At the left foot of a serving robot, the removable back shell has to line up with the front shell and stay there when a chair leg shoves it with 100 N. Take the seam plane, the robot's centre line and the floor as datums. The front shell has a bracket whose rear face is 1 mm ahead of the seam, with an 8.4 mm hole running forward, 292 mm out and 40 mm up; its mouth is countersunk by 1 mm. The back shell's inner face is about 307 mm out at 28 mm up, and curves in to about 299 mm at 54 mm up. A chassis plate lies below, its top at 28 mm and its edge about 288 mm out. The back shell is drawn straight rearward in service. 200 a year, for indoor use with wet mopping.

The back moves straight to the rear, so a plain peg along that line locates it with no screw to find. The peg is 8 mm across, with 0.2 mm of play all round, and 14 mm long. A 2 mm chamfer on its tip finds the countersink blind.

If 100 N lands on this peg alone, it acts about 3 mm from the root, past the gap and the countersink. That is 0.3 N m, or 6 MPa, which PA12 bears easily.

The peg grows out of a block 30 mm long and 26 mm high that fills the corner between shell and plate. One face follows the shell's double curve less 0.1 mm for adhesive, which gives a wide bond. The foot is level with the plate's top and reaches about 5 mm over its edge. Printing in nylon powder makes that curved face without a tool.

The part in FreeCAD (millimetres):

```python
"""Left hem peg."""

import math
import FreeCAD as App
import Part
from FreeCAD import Vector

WALL = 3.1
DRAFT, RUN_ON = 0.03, 8  # slope at the parting, and how far a half's body runs on past it
BOND = 0.1
WAIST_ROW = (123, 84, 105)
SKIRT = [(z, -half, half, -front, back, 2) for z, half, front, back in [
    (0, 310, 290, 290), (28, 310, 290, 290), (58, 300, 284, 284), (110, 268, 262, 262), (160, 230, 230, 230), (230, 184, 188, 179),
    (300, 149, 160, 131), (365, 133, 146, 101), (440, 141, 147, 104), (520, 160, 151, 124), (600, 183, 160, 148),
    (680, 189, 156, 160), (760, 172, 125, 154), (840, 143, 97, 130), (910, 127, 86, 113), (965, *WAIST_ROW), (1015, *WAIST_ROW)]]
HEM_Z = 20
BASE_Z = HEM_Z
BASE_T = 8
BASE_TOP = BASE_Z + BASE_T
BRACKET_H = 26
BRACKET_W = 30
PEG_D = 8
PEG_L = 14
PEG_X = 292
PEG_Z = 40


def even(rows, count):
    """Rows at even steps, on smooth curves that pass through the given ones and never overshoot them."""
    steps = [math.hypot(b[0] - a[0], max(abs(v - u) for u, v in zip(a[1:5], b[1:5]))) for a, b in zip(rows, rows[1:])]
    rates = [[(v - u) / h for u, v in zip(a, b)] for a, b, h in zip(rows, rows[1:], steps)]
    slopes = [rates[0], *([2 * p * q / (p + q) if p * q > 0 else 0 for p, q in zip(a, b)] for a, b in zip(rates, rates[1:])), rates[-1]]
    out = []
    for i in range(count):
        s, k = i * sum(steps) / (count - 1), 0
        while k < len(steps) - 1 and s > steps[k]:
            s, k = s - steps[k], k + 1
        t, h = s / steps[k], steps[k]
        out.append([(1 + 2 * t) * (1 - t) ** 2 * a + t * (1 - t) ** 2 * h * p + t * t * (3 - 2 * t) * b + t * t * (t - 1) * h * q for a, b, p, q in zip(rows[k], rows[k + 1], slopes[k], slopes[k + 1])])
    return out


def spline(points, start, end):
    """A cubic spline through the points at parameters 0, 1, 2..., with the given end derivatives."""
    n = len(points) - 1
    rates, weights = [start], [0.0]
    for i in range(1, n):
        w = 1 / (4 - weights[-1])
        rates.append(((points[i + 1] - points[i - 1]) * 3 - rates[-1]) * w)
        weights.append(w)
    slopes = [end]
    for r, w in zip(rates[::-1], weights[::-1]):
        slopes.append(r - slopes[-1] * w)
    slopes = slopes[::-1]
    poles = [points[0], points[0] + start * (1 / 3)]
    for i in range(1, n):
        poles.append(points[i] * 2 - points[i + 1] + (slopes[i] * 2 + slopes[i + 1]) * (1 / 3))
    poles += [points[n] - end * (1 / 3), points[n]]
    curve = Part.BSplineCurve()
    curve.buildFromPolesMultsKnots(poles, [4] + [1] * (n - 1) + [4], [float(k) for k in range(n + 1)], False, 3)
    return curve.toShape()


def sculpt(rows, inset=0.0, count=30, around=24):
    """The back half of a smooth solid along Z through the rows, inset square to its skin, widest on Y = 0, with draft, and running on past the parting."""
    grid, last = [], around // 2
    for z, x0, x1, y0, y1, n in even(rows, count):
        x = (x0 + x1) / 2
        ways = [(math.cos(a), math.sin(a)) for a in (2 * math.pi * k / around for k in range(around))]
        ways = [(c / r, s / r) for c, s in ways for r in [(abs(c) ** n + abs(s) ** n) ** (1 / n)]]
        grid.append([Vector(x + c * (x1 - x0) / 2, s * (y1 if s > 0 else -y0), z) for c, s in ways])
    sections = []
    for i, ring in enumerate(grid):
        rise = [b - a for a, b in zip(grid[max(i - 1, 0)], grid[min(i + 1, count - 1)])]
        normals = [(ring[(k + 1) % around] - ring[k - 1]).cross(rise[k]).normalize() for k in range(around)]
        for k in (0, last):
            normals[k] = Vector(normals[k].x, 0, normals[k].z).normalize()
        points = [p - n * (inset + DRAFT * 20 * math.tanh(abs(p.y) / 20)) for p, n in zip(ring, normals)]
        feet = [points[k] + Vector(0, -RUN_ON, 0) + normals[k] * (DRAFT * RUN_ON) for k in (0, last)]
        if i in (0, count - 1):
            level = sum(p.z for p in points) / around
            points, feet = ([Vector(p.x, p.y, level) for p in some] for some in (points, feet))
        arc = points[: last + 1]
        start = (arc[0] - feet[0]).normalize() * (arc[1] - arc[0]).Length
        end = (feet[1] - arc[-1]).normalize() * (arc[-1] - arc[-2]).Length
        sections.append(Part.Wire([
            Part.makeLine(feet[0], arc[0]),
            spline(arc, start, end),
            Part.makeLine(arc[-1], feet[1]),
            Part.makeLine(feet[1], feet[0]),
        ]))
    return Part.makeLoft(sections, True, False, False, 8)


def skirt(inset=0.0):
    return sculpt(SKIRT, inset, 34)


def slab(x0, x1, y0, y1, z0, z1):
    return Part.makeBox(x1 - x0, y1 - y0, z1 - z0, Vector(x0, y0, z0))


def hem_block():
    """Fills the corner between hem and base plate beside the seam, in the back half."""
    return slab(PEG_X - 9, 320, 1, BRACKET_W + 1, BASE_TOP, BASE_TOP + BRACKET_H).common(skirt(WALL + BOND))


peg = Part.makeCylinder(PEG_D / 2, PEG_L, Vector(PEG_X, 1, PEG_Z), Vector(0, -1, 0))
peg = peg.makeChamfer(2, [min(peg.Edges, key=lambda e: e.CenterOfMass.y)])

result = hem_block().fuse(peg).removeSplitter()
Part.show(result)
```
